Small wheels press the lower run of a robot's rubber track onto the road, in pairs on rocking frames.

- Track: two rows of guide horns leave a 40 mm lane. Drive holes 16 mm wide run along its middle.
- Axle: 37.5 mm above the track's inner face, between two cheeks 40 mm apart.
- Bearings: two sealed 6201, 12 × 32 × 10 mm. A collar on the axle holds their inner rings 16 mm apart, centred in the lane.
- Load: up to 1,780 N on one wheel when it lands on a stone.
- Speed: 1.7 m/s, in grit, water and disinfectant.
- Quantity: 800 a year.

Axle height sets the diameter at 75 mm. The width is 36 mm, which leaves 2 mm to the horns and to the cheeks on each side, and, less the chamfers, carries the wheel on 8 mm of belt beyond either edge of the drive holes.

Acetal doesn't rust and needs no tyre on a rubber belt. The section between bearing and rim is over 20 mm thick. Moulded, it would sink and hold voids, and 800 a year hardly pays for a mould, so the wheel is turned from bar.

A 16 mm rib in the bore matches the axle's collar, and a bearing is pressed against each side of it. The seats are 31.91 mm, a press of 0.09 mm, because plastic gives more than metal. Under the full load the seats see 1,780 / (2 × 32 × 10) = 2.8 MPa, which acetal carries easily. The rims have 2 mm chamfers, so they ride past a horn without catching.

The model, in CadQuery:

```python
"""Road wheel."""

import cadquery as cq

SMALL_R = 37.5
ROAD_WHEEL_W = 36

ROAD_RIB = ROAD_WHEEL_W / 2 - 10

w, seat = ROAD_WHEEL_W / 2, 15.955  # 6201 bearings, pressed 0.09 into the acetal; the rib between them holds the wheel
wheel = (
    cq.Workplane("XY")
    .cylinder(ROAD_WHEEL_W, SMALL_R)
    .faces("|Z")
    .edges()
    .chamfer(2)
    .faces(">Z")
    .workplane(origin=(0, 0, 0))
    .cboreHole(2 * 13, 2 * seat, w - ROAD_RIB)
    .faces("<Z")
    .workplane(origin=(0, 0, 0))
    .hole(2 * seat, w - ROAD_RIB)
    .faces("<Z or >Z")
    .edges(cq.selectors.RadiusNthSelector(0))
    .chamfer(0.5)
)

result = wheel
```
